- Job: seal a bottle of water or ethanol between its flat rim and the ceiling of its screw closure, and seal again after each opening.
- Rim: 21.9 mm inside, 24.2 mm outside.
- With the closure tight, the ceiling stands 1.2 mm above the rim. The clamping force is then about 310 N, and the closure turns as it tightens.
- The seal must hold until the closure has risen 0.75 mm.
- Seat in the closure: 25.8 mm across and 2 mm deep, behind a lip 24.8 mm across. The piece goes in past that lip and must stay there when the closure is off.
- 0 to 50 °C, with up to 0.6 bar inside.
- 2,000,000 a year, at very low cost.

The seal must follow the ceiling through 0.75 mm of lift, which a sheet of solid plastic can't do at this force. Foam can. I choose closed-cell expanded polyethylene of 400 kg/m³: it doesn't soak up liquid and stands water and ethanol.

A thickness of 2 mm fills the seat and is squeezed by 0.8 mm, or 40%, so a disc that recovers fully stays on the rim just past the lift asked for. The pressure is 310 N / 83 mm² = 3.7 MPa, far above the 0.06 MPa inside. The foam's stiffness, and how much it sets over time, must be confirmed on samples.

At 25.6 mm across, the disc has 0.1 mm of play a side in the seat, sits 0.4 mm behind the lip and covers the whole rim even when off centre. It bends to pass the lip and needs no glue.

A plain disc is die-cut from strip in one stroke, without a mould.

CAD program (build123d, mm):

```python
"""Liner."""

from build123d import *

LINER_D = 25.6
LINER_T = 2

with BuildPart() as liner:
    with BuildSketch():
        Circle(LINER_D / 2)
    extrude(amount=LINER_T)

result = liner.part
```
